Motor and spindle of our balancing machine are linked 1:1 by three V-belts. One pulley design should serve both shafts. Distances run outward from the shaft's shoulder.

- **Shafts:** both 38 in diameter and 80 long, with a key 10 x 8 x 70.
- **Belts:** section A, 13 x 8, datum length 1250, at shaft centres of 374. They run 40, 55 and 70 from the shoulder.
- **Load:** 60 N m at up to 1500 rpm; the belts pull sideways with 1500 N.
- **Phase sensor:** above the spindle's pulley, 15 from the shoulder, an inductive sensor of 12 mm with a reach of 2 looks at the shaft. Its face is 51 from the axis, and it needs one steel mark a turn, 1 mm away. Its bracket reaches out to 27 from the shoulder.

The pulley must run in balance, since its vibration reaches the measurement. It works behind a guard in dry air. We use 80 a year.

Belt length and centres fix the pitch diameter: (1250 - 2 x 374) / π = 160. I cast the pulley in GJL-300, because a hub and a hollow rim cost little in sand. Grooves and bore are then turned in one chucking, so they run true to each other.

- **Hub:** 76 in diameter, and it stands 30 out of the rim. The sensor and its bracket fit beside the rim there.
- **Screws:** two M8 threads face each other, 15 from the hub's end. Both take a cap screw M8 x 20. One screw presses on the key, and its head, 50 from the axis, is the sensor's mark. The other presses on the shaft and balances it; its head stands 3 lower, out of the sensor's reach.
- **Rim:** 50 wide and 166.6 in diameter, with three grooves at a pitch of 15. They are 13 deep for a belt 8 high, so the belt wedges on the flanks and never touches the floor.
- **Recess:** 28 deep in the outer face. Before the grooves are cut, it leaves hub, web and rim 18 to 24 thick, so they cool evenly.
- **Key:** 60 / 0.019 = 3160 N on 60 x 3 mm is 18 MPa.
- **Balance:** turning alone can miss this need. The recess stays as cast and leaves out 1.4 kg; if its core sits 0.5 off centre, the mass of 5.6 kg lies 1.4 x 0.5 / 5.6 = 0.125 mm off the axis. Grade G 2.5 allows 0.016 at 1500 rpm. So each pulley is balanced to G 2.5 before it is fitted, on a mandrel, with both screws and a half key in. Holes of 8, up to 12 deep, in the recess's floor take off the excess. Each takes 4.3 g at 49 from the axis, which is 210 g mm; four of them, 12 apart, make about 800 against the core's 1400 x 0.5 = 700. The web is 22 thick there and keeps 10 under them. Their number and places differ from pulley to pulley, so the model shows none.

The part in CadQuery (millimetres):

```python
"""Pulley."""

import math
import cadquery as cq

KEY_W = 10
KEY_HUB = 3.3
PULLEY_D = 160
PULLEY_W = 50
PULLEY_HUB_D = 76
PULLEY_L = 80
PULLEY_BORE = 38
PULLEY_SCREW_AT, GROOVE_PITCH, GROOVE_DEPTH = 15, 15, 13  # section A
PULLEY_RIM_T, PULLEY_RECESS = 22, 28
BELT_W = 13
BELT_PITCH_H = 3.3
BELT_ANGLE = 38
BELT_ATS = [PULLEY_L - PULLEY_W / 2 + k * GROOVE_PITCH for k in (-1, 0, 1)]


def turned(corners):
    """A body of revolution about z through corners (diameter, z)."""
    return (
        cq.Workplane("XZ")
        .polyline([(d / 2, z) for d, z in corners])
        .close()
        .revolve(360, (0, 0, 0), (0, 1, 0))
    )


def belt_width(below_top):
    return BELT_W - 2 * below_top * math.tan(math.radians(BELT_ANGLE / 2))


PULLEY_RIM_D, PULLEY_HUB_L = PULLEY_D + 2 * BELT_PITCH_H, PULLEY_L - PULLEY_W
PULLEY_FLOOR = PULLEY_L - PULLEY_RECESS
PULLEY_HOLLOW = [
    (PULLEY_RIM_D - 2 * PULLEY_RIM_T, PULLEY_L),
    (PULLEY_RIM_D - 2 * PULLEY_RIM_T - 4, PULLEY_FLOOR),
    (PULLEY_HUB_D + 2, PULLEY_FLOOR),
    (PULLEY_HUB_D - 2, PULLEY_L),
]

rim, hub = PULLEY_RIM_D, PULLEY_HUB_L
grooves = [
    (rim - 2 * deep, at + s * belt_width(deep) / 2)
    for at in BELT_ATS
    for s, deep in ((-1, 0), (-1, GROOVE_DEPTH), (1, GROOVE_DEPTH), (1, 0))
]
pulley = turned([
    (PULLEY_BORE, 1), (PULLEY_BORE + 2, 0),
    (PULLEY_HUB_D - 2, 0), (PULLEY_HUB_D, 1), (PULLEY_HUB_D, hub),
    (rim - 2, hub), (rim, hub + 1), *grooves, (rim, PULLEY_L - 1), (rim - 2, PULLEY_L),
    *PULLEY_HOLLOW, (PULLEY_BORE + 2, PULLEY_L), (PULLEY_BORE, PULLEY_L - 1),
])

# hub meets web
pulley = (
    pulley.edges("%CIRCLE")
    .filter(lambda e: abs(e.Center().z - hub) < 0.01 and abs(e.radius() - PULLEY_HUB_D / 2) < 0.01)
    .fillet(4)
)
# floor of the hollow; each pulley is balanced to G 2.5 by holes of 8 in it, up to 12 deep, which aren't drawn
pulley = pulley.edges("%CIRCLE").filter(lambda e: abs(e.Center().z - PULLEY_FLOOR) < 0.01).fillet(6)

# keyed hub 38
keyway = cq.Workplane("XY").box(PULLEY_BORE / 2 + KEY_HUB, KEY_W, PULLEY_L, centered=(False, True, False))
pulley = pulley.cut(keyway)

# one screw on the key, and one opposite that balances it
screws = (
    cq.Workplane("YZ", origin=(-PULLEY_HUB_D / 2, 0, PULLEY_SCREW_AT))
    .circle(8 / 2)
    .extrude(PULLEY_HUB_D)
)
pulley = pulley.cut(screws)

result = pulley
```
